- Joins the two rear legs of a drone and carries the rails of its battery tray.
- Measured from the middle, along the bar. Leg axes cross it 121.5 mm to each side.
- Each leg joint has a 16.3 mm socket from 79.5 to 107.5 mm, with a level M3 bolt at 91.5 mm.
- Two rail hangers, each 24 mm wide with a 16.3 mm bore, sit at 32 mm to each side and are held by level M3 bolts.
- Loads in a 3 g landing: 171 N down at each hanger, and about 240 N of pull as the legs try to spread.
- Wet and dirty place under the aircraft.
- Needed: 60 a year.

Hangers and leg joints slide onto a 16 mm round, so this is a length of tube: 6061-T6, 16 × 2 mm, sawn to 215 mm. It ends on the seats of both leg joints.

Bending matters more than the pull. Taking the supports at the leg axes, on the safe side, 171 N × 90 mm = 15 N m, or about 56 MPa. The 240 N pull adds 3 MPa. At a bolt it presses on two walls of 2 mm, about 20 MPa.

Four 3.4 mm holes go through level. The load is vertical, so they sit on the neutral axis and hardly weaken the tube. Drilling them in one jig keeps them parallel; a twisted pair would tilt the tray's rails. Anodising follows, since the bar hangs in the spray.

The part in build123d (millimetres):

```python
"""Rear crossbar."""

import math
from build123d import *

LEFT = (0, 1, 0)
UP = (0, 0, 1)
ORIGIN, SIDES = (0, 0, 0), (1, -1)
STANDING = (Align.CENTER, Align.CENTER, Align.MIN)
CLEAR = {3: 3.4, 4: 4.5, 5: 5.5}
LEG_Y = 99
LEG_LEAN = 15
LEAN_SIN = math.sin(math.radians(LEG_LEAN))
CROSS_DOWN = 87
TEE_SEAT = 14
TEE_BOLT = 30
RAIL_D = 16
RAIL_WALL = 2
RAIL_Y = 32
CROSS_Y = LEG_Y + CROSS_DOWN * LEAN_SIN


def facing(at, way):
    """A place whose Z axis points that way."""
    return Plane(at, z_dir=way).location


def both(size):
    return -size / 2, size / 2


def boss(d, length, at=ORIGIN, along=UP, mode=Mode.ADD):
    with Locations(facing(at, along)):
        Cylinder(d / 2, length, align=STANDING, mode=mode)


def bore(d, depth, at=ORIGIN, along=UP):
    boss(d, depth, at, along, Mode.SUBTRACT)


def hole(at, along, d, depth, **more):
    return {"at": tuple(at), "along": tuple(along), "d": d, "depth": depth, **more}


def cross_hole(centre, along, d, across, **more):
    """A hole right through a tube or boss."""
    return hole(Vector(centre) - Vector(along) * across / 2, along, d, across + d, **more)


def drill(holes):
    for h in holes:
        bore(h.get("ream", h["d"]), h["depth"], h["at"], h["along"])
        if "countersink" in h:
            with Locations(facing(h["at"], h["along"])):
                Cone(h["countersink"] / 2, 0, h["countersink"] / 2, align=STANDING, mode=Mode.SUBTRACT)
        if "tap" in h:
            bore(h["tap"], h["tap_depth"], h["at"], h["along"])


REAR_CROSSBAR_HOLES = [cross_hole((side * y, 0, 0), LEFT, CLEAR[3], RAIL_D) for y in (CROSS_Y - TEE_BOLT, RAIL_Y) for side in SIDES]
d = RAIL_D
wall = RAIL_WALL
ends = both(2 * (CROSS_Y - TEE_SEAT))
holes = REAR_CROSSBAR_HOLES

with BuildPart() as piece:
    with BuildSketch(Plane.YZ.offset(ends[0])):
        Circle(d / 2)
        Circle(d / 2 - wall, mode=Mode.SUBTRACT)
    extrude(amount=ends[1] - ends[0])
    drill(holes)

result = piece.part
```
